Please design the window that protects an infrared range camera in a rover's nose. It sits in a recess 56 mm wide and 24 mm high with a flat floor. Taking the middle of that floor as datum, an opening 48 mm wide and 18 mm high leads through to the camera. The camera's two lens barrels are 14 mm across, 11 mm to each side of the middle, and end 2 mm behind the floor. The recess is at least 5 mm deep. It has walls above and at both ends; at its foot the floor runs on into a sill, which slopes outward by 2.5 mm over the next 24 mm.

The window must pass the camera's infrared light, hold back visible light, and keep fine abrasive dust out. It sees full sun and carries no load. The nose around it is a nylon print. Quantity: two a year.

The light decides the material: dark acrylic that is clear to infrared. It also laser-cuts with a clean edge, so two pieces a year need no tool.

I cut it 55 x 23 mm, which leaves 0.5 mm of room all round for the scatter of the printed recess. It then overlaps the opening by 3.5 mm at the ends and 2.5 mm above and below. That is a closed ledge for the adhesive, which both holds the window and seals it, so no screw holes weaken the acrylic.

The sheet is 2 mm thick. In a recess of 5 mm or more its face lies at least 3 mm below the skin, out of the way of scrapes. The corners have a 1 mm radius.

The part in CadQuery (millimetres):

```python
"""Window."""

import cadquery as cq

WINDOW_HALF = 28
WINDOW_TOP = 264
WINDOW_FOOT = 240
WINDOW_THICK = 2


def flat_piece(size, thickness, corner):
    return cq.Workplane("XY").rect(*size).extrude(thickness).edges("|Z").fillet(corner)


result = flat_piece((2 * WINDOW_HALF - 1, WINDOW_TOP - WINDOW_FOOT - 1), WINDOW_THICK, 1)
```
